- Middle of a micro servo's case; carries motor, position sensor, gear pin and board. 500,000 a year.
- Datum: centre of its lower joint, z up, mm.
- Top case sits at z = 10.3, bottom cover at z = 0; both 22.6 x 12.1. Top case has pockets 5.04 wide, 0.9 deep, outer faces at x = ±11.02. Cover has Ø1.26 sockets at (-1.8, ±4.65).
- Motor, from below at x = -6.2: Ø10, 8 across flats (facing ±x), front at z = 9.2, with a Ø4 x 0.3 boss.
- Sensor, from above at x = 5.4: Ø9.2 x 3.4, top at z = 10.3; terminal block 2 x 6 x 1.2 below, centred on x = 3.4.
- Pin: Ø1 at x = -0.6, from z = 7.7 up, its upper end held in the top case from z = 18.8; 20 N sideways. A gear runs from z = 10.5.
- Board, wired to the sensor: 10.8 x 9.6 x 0.8, x = -0.75 to 10.05, underside at z = 0; two corners notched to radius 1.75 about the screws at (10, ±4.75).
- Ø1 screws pass at (±10, ±4.75).

Everything enters along z, so this is one ABS moulding with a straight pull: the core forms the motor pocket and wiring bay, the cavity the deck and sensor well. End walls are about 1.1 mm with half a degree of draft.

Draft would let the motor wobble, so its pocket is loose and drafted on the way in and ends in a straight 2.4 mm seat, 0.04 mm tight. The sensor's well is straight and tight over its lower 2.4 mm too, and a window in its 1.2 mm floor keys the terminal block. Past its lead-in, a 0.99 mm hole grips the pin over 2.5 mm: 20 / (1.0 x 2.5) = 8 MPa. A 0.2 mm boss around it lifts the gear to z = 10.5.

The board stops on four ribs, and six small crush ribs grip its edges, so it needs no screws. The two on the end walls run on past the board to the bay's roof at z = 5.7, with half a degree of draft from z = 1.1 up, which leaves no undercut. If they ended at z = 1.1, they would be undercut by 0.16 mm and would have to spring off the core. The one at x = -0.9 couldn't: the motor pocket's core stands right behind its 1.2 mm wall, so the rib would be shaved or torn. Keys on the deck and pegs below locate the neighbours. The screw holes taper from both ends, so two short mould pins meet in the middle.

CAD program (CadQuery, mm):

```python
"""Middle case. Gear deck with the motor's pocket, the potentiometer's well and the wiring bay; z = 0 is the lower seam."""

from math import radians, tan
import cadquery as cq

CASE_L, CASE_W, CASE_R, DRAFT = 22.6, 12.1, 0.5, 0.5
WALL, FLOOR = 1.1, 1.2
INNER_R, LEAD_IN, PIN_SLOPE = 0.3, 0.3, tan(radians(0.6))  # inside corners, lead-ins, draft of long core pins
SEAM_Z = 5.3
DECK_Z = 15.6
SEAT_PLAY = 0.1
PRESS = 0.04
PIN_PRESS = 0.01
SCREW_IN = 1.3
SCREW_X, SCREW_Y = CASE_L / 2 - SCREW_IN, CASE_W / 2 - SCREW_IN
SCREW_CLEAR = 1.1
BOSS_R = 1.6
CORNERS = [(sx * SCREW_X, sy * SCREW_Y) for sx in (1, -1) for sy in (1, -1)]
LEAD_END = CORNERS[:2]
KEY_X = 10.6
KEY_T = 0.8
KEY_W = 5.0
KEY_H = 0.8
PEG_X = -1.8
PEG_Y = 4.65
PEG_D = 1.2
PEG_H = 1.2
PEGS = [(PEG_X, side * PEG_Y) for side in (1, -1)]
MESH_1 = (0.2, 8, 48, 1.3, 0.65)
MESH_4 = (0.4, 7, 23, 1.28, 0.58)
OUTPUT_X = 5.4
PIN_X = OUTPUT_X - MESH_4[0] * (MESH_4[1] + MESH_4[2]) / 2
MOTOR_X = PIN_X - MESH_1[0] * (MESH_1[1] + MESH_1[2]) / 2
THRUST_D, THRUST_H, BORE_LEAD = 1.8, 0.2, 0.15
GEAR_1_Z = DECK_Z + THRUST_H
PIN_D = 1.0
PIN_Z = 13.0
POCKET_X, POCKET_Y, POCKET_R = -0.3, 3.8, 0.9  # coring beside the pin
MOTOR_D = 10.0
MOTOR_FLATS = 8.0
MOTOR_L = 12.0
MOTOR_BOSS_D = 4.0
MOTOR_PLAY, SEAT_L = 0.12, 2.4  # at the pocket's mouth; length of the straight seats
MOTOR_Z = DECK_Z - WALL - MOTOR_L
POT_D = 9.2
POT_H = 3.4
POT_BLOCK_X = -2.0
POT_BLOCK_L = 2.0
POT_BLOCK_W = 6.0
POT_Z = DECK_Z - POT_H
BAY_X, BAY_Z = -0.9, POT_Z - FLOOR
BOARD_T, BOARD_PLAY, CRUSH_R = 0.8, 0.15, 0.4
BOARD_X0, BOARD_X1, BOARD_W = BAY_X + BOARD_PLAY, CASE_L / 2 - WALL - BOARD_PLAY, CASE_W - 2 * (WALL + BOARD_PLAY)
LEDGE_XS, LEDGE_Y, LEDGE_W = (2.0, 6.8), 4.25, 1.2


def spread(solid, places):
    """A copy of the solid at each place."""
    return cq.Workplane("XY").pushPoints(places).eachpoint(lambda loc: solid.moved(loc))


def turned(places, *profile):
    """Round solids about z, given by (radius, z) from bottom to top, one at each place."""
    points = [(0, profile[0][1]), *profile, (0, profile[-1][1])]
    solid = cq.Workplane("XZ").polyline(points).close().revolve(360, (0, 0, 0), (0, 1, 0)).val()
    return spread(solid, places)


def motor_outline(play=0.0):
    return cq.Sketch().circle((MOTOR_D + play) / 2).rect(MOTOR_FLATS + play, 2 * MOTOR_D, mode="i")


def ledges(z):
    """Four ribs on the side walls, on whose ends the board stops."""
    length = CASE_W / 2 - WALL / 2 - LEDGE_Y
    narrowing = 2 * (z - BOARD_T) * tan(radians(DRAFT))
    ledge = (
        cq.Workplane("XY", origin=(0, 0, BOARD_T))
        .rect(LEDGE_W - narrowing, length - narrowing)
        .workplane(offset=z - BOARD_T)
        .rect(LEDGE_W, length)
        .loft(ruled=True)
    )
    return spread(ledge.val(), [(x, side * (LEDGE_Y + length / 2)) for x in LEDGE_XS for side in (1, -1)])


deck, bay, pocket = (z - SEAM_Z for z in (DECK_Z, BAY_Z, MOTOR_Z + MOTOR_L))
case = (
    cq.Workplane("XY")
    .placeSketch(cq.Sketch().rect(CASE_L, CASE_W).vertices().fillet(CASE_R))
    .extrude(deck, taper=DRAFT)
)

# Wiring bay with a lead-in at its mouth
room_l = CASE_L / 2 - WALL - BAY_X
room = (
    cq.Sketch()
    .push([(BAY_X + room_l / 2, 0)])
    .rect(room_l, CASE_W - 2 * WALL)
    .reset()
    .push(LEAD_END)
    .circle(BOSS_R, mode="s")
    .reset()
    .vertices()
    .fillet(CASE_R)
)
case = case.cut(cq.Workplane("XY").placeSketch(room).extrude(bay, taper=DRAFT))
case = case.edges(cq.selectors.BoxSelector((-CASE_L, -CASE_W, bay - 0.1), (CASE_L, CASE_W, bay + 0.1))).fillet(INNER_R)
case = case.newObject(case.faces("<Z").val().innerWires()).edges().chamfer(BORE_LEAD)

# The board stops on the ends of four ribs, and six crush ribs grip its edges
case = case.union(ledges(bay))
out = CRUSH_R - PRESS / 2
crush_rib = [(CRUSH_R - LEAD_IN, 0), (CRUSH_R, LEAD_IN), (CRUSH_R, LEAD_IN + BOARD_T)]
case = case.union(turned([(x, side * (BOARD_W / 2 + out)) for x in LEDGE_XS for side in (1, -1)], *crush_rib))

# The two crush ribs on the end walls run on to the bay's roof, since an undercut there couldn't spring off the core
rise = bay - LEAD_IN - BOARD_T
case = case.union(
    turned([(BOARD_X0 - out, 0), (BOARD_X1 + out, 0)], *crush_rib, (CRUSH_R + rise * tan(radians(DRAFT)), bay))
)

# Motor pocket: a drafted way in, then a straight seat that grips the can
motor = cq.Workplane("XY", origin=(MOTOR_X, 0, 0))
case = (
    case.cut(motor.placeSketch(motor_outline(MOTOR_PLAY)).extrude(pocket - SEAT_L, taper=DRAFT, combine=False))
    .cut(motor.placeSketch(motor_outline(-PRESS)).extrude(pocket, combine=False))
    .faces(">Z")
    .workplane(origin=(MOTOR_X, 0, deck))
    .hole(MOTOR_BOSS_D + SEAT_PLAY)
)

# Potentiometer well; the window in its floor keys the terminal block
pot_r = (POT_D - PRESS) / 2
case = case.cut(
    turned([(OUTPUT_X, 0)], (pot_r, deck - POT_H), (pot_r, deck - POT_H + SEAT_L), (POT_D / 2 + BORE_LEAD, deck))
)
window_l, window_w = POT_BLOCK_L + SEAT_PLAY, POT_BLOCK_W + SEAT_PLAY
widening = 2 * FLOOR * tan(radians(3))
case = case.cut(
    cq.Workplane("XY", origin=(OUTPUT_X + POT_BLOCK_X, 0, bay))
    .rect(window_l, window_w)
    .workplane(offset=FLOOR)
    .rect(window_l + widening, window_w + widening)
    .loft(ruled=True)
)

# Pin seat with its thrust boss, and a cored pocket on each side
case = (
    case.union(cq.Workplane("XY", origin=(PIN_X, 0, deck)).circle(THRUST_D / 2 + BORE_LEAD).extrude(THRUST_H))
    .faces(">Z")
    .workplane(origin=(PIN_X, 0, deck + THRUST_H))
    .cskHole(PIN_D - PIN_PRESS, PIN_D + 2 * BORE_LEAD, 60, depth=GEAR_1_Z - PIN_Z)
)
case = case.cut(
    turned(
        [(POCKET_X, side * POCKET_Y) for side in (1, -1)],
        (POCKET_R - POT_H * PIN_SLOPE, deck - POT_H),
        (POCKET_R, deck),
    )
)

# Keys and pegs with their lead-ins, and screw holes that taper from both ends
keys = (
    cq.Workplane("XY", origin=(0, 0, deck))
    .pushPoints([(KEY_X, 0), (-KEY_X, 0)])
    .box(KEY_T, KEY_W, KEY_H, centered=(True, True, False))
)
case = case.union(keys).faces(">Z").edges().chamfer(BORE_LEAD)
pegs = cq.Workplane("XY").pushPoints(PEGS).circle(PEG_D / 2).extrude(-PEG_H)
case = case.union(pegs).faces("<Z").edges().chamfer(LEAD_IN)
case = case.cut(
    turned(
        CORNERS,
        (SCREW_CLEAR / 2 + bay * PIN_SLOPE, 0),
        (SCREW_CLEAR / 2, bay),
        (SCREW_CLEAR / 2 + (deck - bay) * PIN_SLOPE, deck),
    )
)

result = case
```
